This part closes the underside of a robot wrist and holds its tool bearing. The datum is the bearing axis and the bearing's outer-ring face, with heights measured toward the tool.

The ring is 80 outside, in a bore of the wrist body. The body's face is at 1.8, with twelve M4 threads, 9 deep, at 48.5 radius: in each quadrant one at 45° and one 13° to either side. The ring must be clamped firmly, without play. An O-ring, 80 × 1.5, lies round the mouth of the bore in a recess 83.6 across, whose floor is at 0.8; the plate must squeeze it to 1.2.

A flange 72 across turns through the middle. It needs an oil seal, 72 × 85 × 7. The torch adapter, 88 across, starts at 17 and turns too. The wrist swings between fork cheeks 112 apart. A small zero mark on two M3, 14 apart, goes on the rear side. The arm's drives can put 92 N m of tilt on the bearing. Quantity: 300 a year.

To clamp the ring and not the body, a spigot 2 mm high presses on the ring, while the body's face stands at 1.8. The 0.2 mm gap means that all the screw force goes into the bearing. The plate's face, at 2, squeezes the O-ring to 1.2, which seals the gap.

The plate is 12 mm thick and ends at 14. Its seal pocket is 85 across and 8 deep; beyond it a 74 bore clears the turning flange by 1 mm and leaves the spigot a 3 mm wall. Screw heads are sunk 3 mm and end at 15, 2 mm short of the adapter.

The tilt adds about 92 / (12 × 0.0485 / 2) = 316 N to the most loaded screw, which is small for M4. Twelve screws spread the clamping round the thin ring.

The outline, 106 × 107 with cut corners, passes between the cheeks. With the spigot on one side and the bores and screw seats on the other, it is milled from plate in two set-ups, with a third for the zero mark's threads. Aluminium 6061-T6 saves weight at the arm's end.

The model, in CadQuery:

```python
"""Wrist plate. The bearing ring's face is at z = -90 and the tool is toward -z, so a height h in the brief is z = -90 - h. The rear is toward -x."""

import math
import cadquery as cq

LEAD_IN = 0.5
SLIP = 0.02  # off the radius of a made spigot
PITCH = {3: 0.5, 4: 0.7, 5: 0.8, 6: 1, 8: 1.25, 10: 1.5, 12: 1.75, 16: 2}
CLEAR = {3: 3.4, 4: 4.5, 5: 5.5, 6: 6.6, 8: 9, 10: 11, 12: 13.5, 16: 18}
TAP_DRILL = {3: 2.5, 4: 3.3, 5: 4.2, 6: 5, 8: 6.8, 10: 8.5, 12: 10.2, 16: 14}
POINT = math.tan(math.radians(20))  # a 140 degree drill


def polar(r, angle):
    return r * math.cos(math.radians(angle)), r * math.sin(math.radians(angle))


def mirrored(half):
    """A polygon from its half below the x axis."""
    return half + [(x, -y) for x, y in reversed(half) if y]


def tapped(m, depth):
    """A blind tapped hole, down from the origin."""
    r, core = m / 2, TAP_DRILL[m] / 2
    drilled = depth + 3 * PITCH[m]
    return (
        cq.Workplane("XZ")
        .polyline([(0, 0.5), (r, 0.5), (r, -depth), (core, -depth), (core, -drilled), (0, -drilled - core * POINT)])
        .close()
        .revolve(360, (0, 0), (0, 1))
    )


MARK_SCREWS = [(-1, -7), (-1, 7)]
WRIST_Y = 54
WRIST_BOTTOM = -92
WRIST_PLATE_Z = -104
WRIST_PLATE = mirrored([(-53, -26), (-36, -WRIST_Y + 0.5), (36, -WRIST_Y + 0.5), (53, -26)])
WRIST_PLATE_SCREWS = [polar(48.5, corner + a) for corner in (45, 135, 225, 315) for a in (-13, 0, 13)]
CROSS_ROLLER = (50, 80, 13)
CROSS_ROLLER_Z = -90
J6_SEAL = (72, 85, 7)
PLATE_MARK = cq.Plane(origin=(-53, 0, WRIST_PLATE_Z + 5), xDir=(0, 0, -1), normal=(-1, 0, 0))

# Plate and bearing spigot
cap = (
    cq.Workplane("XY", origin=(0, 0, WRIST_PLATE_Z))
    .polyline(WRIST_PLATE)
    .close()
    .extrude(WRIST_BOTTOM - WRIST_PLATE_Z)
    .edges("|Z")
    .fillet(9)
)
spigot = (
    cq.Workplane("XY", origin=(0, 0, WRIST_BOTTOM))
    .circle(CROSS_ROLLER[1] / 2 - SLIP)
    .extrude(CROSS_ROLLER_Z - WRIST_BOTTOM)
)
cap = cap.union(spigot)

# Seal seat with its lead-in, and the bore through the spigot
cap = cap.faces("<Z").workplane(origin=(0, 0, WRIST_PLATE_Z)).hole(J6_SEAL[1], 8)
cap = cap.faces("<Z").edges(cq.selectors.RadiusNthSelector(-1)).chamfer(LEAD_IN)
cap = cap.faces("<Z").workplane(origin=(0, 0, WRIST_PLATE_Z)).hole(74)

# Plate screws, with their heads sunk in the tool side
cap = (
    cap.faces("<Z")
    .workplane(origin=(0, 0, WRIST_PLATE_Z))
    .pushPoints(WRIST_PLATE_SCREWS)
    .cboreHole(CLEAR[4], 7.5, 3)
)

# The two screws of the zero mark
mark_tap = tapped(3, 5).val()
mark_taps = (
    cq.Workplane(PLATE_MARK)
    .pushPoints(MARK_SCREWS)
    .eachpoint(lambda loc: mark_tap.moved(loc), useLocalCoordinates=True)
)

result = cap.cut(mark_taps)
```
